This shaft guides the outer, turning bell of a drone's propeller motor and passes the propeller's lift, 215 N at peak and up to 4,300 rpm, to the fixed hub; the drive torque goes from bell to propeller without it. Heights are from the motor's mounting face: two 6001 bearings (12 mm bore) lie at 5 to 13 and 25 to 33 mm, the lower one taking the lift on the underside of its inner ring; the bell has a 12.00 mm bore from 34 to 42 mm; the propeller clamp above it leaves a 16.1 mm hole up to 45.5 mm, which the shaft should centre; and a rubber seal limits the lower end at 1.2 mm. Spray mist reaches the motor, and 1,800 shafts are needed a year.

Lift tries to pull the bell off the top and the shaft out of its bearings, so each end needs a positive stop. At the top a 16 mm head, 2.5 mm high, sits over the bell and centres the propeller clamp. At the bottom a groove of 11.5 mm diameter takes a standard 12 x 1 circlip under the lower bearing. The groove's wall bears 215 N on 9.2 mm², or 23 MPa.

The bearing length is 12 mm. Under the head it grows to 12.04 mm, a press fit in the bell that the bearings never have to pass.

Stainless 303 resists the mist and turns freely. All seats are cut in one chucking, so that they run true to each other; the head is faced after parting.

The part in build123d (millimetres):

```python
"""Motor shaft."""

from build123d import *

CHAMFER = 0.5
MOTOR_H = 42
BEARINGS_Z = (5, 25)
CAP_WEB_Z = 34
SHAFT_D, SHAFT_PRESS_D, SHAFT_END_Z, SHAFT_HEAD_D, SHAFT_HEAD_H = 12, 12.04, 2, 16, 2.5
CLIP_GROOVE_D = 11.5
CLIP_GROOVE_W = 1.1


def outline(points, plane=Plane.XY, radius=0):
    clockwise = sum(a[0] * b[1] - a[1] * b[0] for a, b in zip(points, [*points[1:], points[0]])) < 0
    with BuildSketch(plane) as sketch:
        with BuildLine():
            Polyline(*(points[::-1] if clockwise else points), close=True)
        make_face()
        if radius:
            fillet(sketch.vertices(), radius)
    return sketch.sketch


def turned(profile):
    """Revolves a profile of (radius, z) about z."""
    revolve(outline(profile, Plane.XZ), Axis.Z)


SHAFT_OUTSIDE = [(SHAFT_D / 2 - CHAMFER, SHAFT_END_Z), (SHAFT_D / 2, SHAFT_END_Z + CHAMFER), (SHAFT_D / 2, CAP_WEB_Z), (SHAFT_PRESS_D / 2, CAP_WEB_Z + CHAMFER),
                 (SHAFT_PRESS_D / 2, MOTOR_H), (SHAFT_HEAD_D / 2, MOTOR_H)]
SHAFT_HEAD = [(SHAFT_HEAD_D / 2 - CHAMFER, MOTOR_H + SHAFT_HEAD_H), (SHAFT_HEAD_D / 2, MOTOR_H + SHAFT_HEAD_H - CHAMFER)]

z0, z1 = BEARINGS_Z[0] - CLIP_GROOVE_W, BEARINGS_Z[0]
with BuildPart() as part:
    turned([(0, SHAFT_END_Z), *SHAFT_OUTSIDE, *reversed(SHAFT_HEAD), (0, MOTOR_H + SHAFT_HEAD_H)])
    revolve(outline([(CLIP_GROOVE_D / 2, z0), (SHAFT_D, z0), (SHAFT_D, z1), (CLIP_GROOVE_D / 2, z1)], Plane.XZ), Axis.Z, mode=Mode.SUBTRACT)

result = part.part
```
